- This piece stiffens a welded turntable disc between two cross plates. On one side of the disc it also carries the long edge of a lift-out cover.
- Datum: disc centre, and rail-head level for heights.
- Cross plates: facing sides at 582.5 and 1,257.5 mm from the centre.
- Disc top plate and cover: underside 30 mm below datum. The disc's underside is 190 mm below.
- Cover: 486 mm wide, its edges 243 mm either side of the centreline. The piece's own centreline lies at 230 mm.
- Load: a pallet truck wheel, 10 kN, anywhere along it.
- Dry, dusty hall.
- Needed: 80 a year.

This is a beam between two plates, so a flat rectangle of S235, laser-cut and welded at its ends, does the work. It is 675 mm long to meet both cross plates and 160 mm deep to fill the disc.

With 10 kN at mid-length, the moment is 10 × 0.675/4 = 1.7 kN·m. At 15 mm thick the section modulus is 64 cm³, which gives 26 MPa. The thickness is there for the cover: the web's outer face is at 237.5 mm, inside the cover's edge at 243, so the full 15 mm bears.

There are no holes or notches, so it fits either way round and on either side of the disc.

CAD program (FreeCAD, mm):

```python
"""Long hub web, drawn lying flat about its own middle: x runs along it, and y points up once it stands in the disc.

That middle then lies 920 mm from the disc's centre along the centreline, 230 mm to one side of it, and 110 mm below the rail heads.
"""

import FreeCAD as App
import Part
from FreeCAD import Vector

PROUD = 5  # of the rail heads over disc, kerb and floor, so that the treads touch nothing else
TOP_T = 25
DISC_DEPTH = 190
DISC_WEB_T = 15
DISC_WEB_H = DISC_DEPTH - PROUD - TOP_T
CROSS_WEB_X = (230, 575, 1265)

MANHOLE_L = CROSS_WEB_X[2] - CROSS_WEB_X[1]
length = MANHOLE_L - DISC_WEB_T

result = Part.makeBox(length, DISC_WEB_H, DISC_WEB_T, Vector(-length / 2, -DISC_WEB_H / 2, -DISC_WEB_T / 2))
Part.show(result)
```
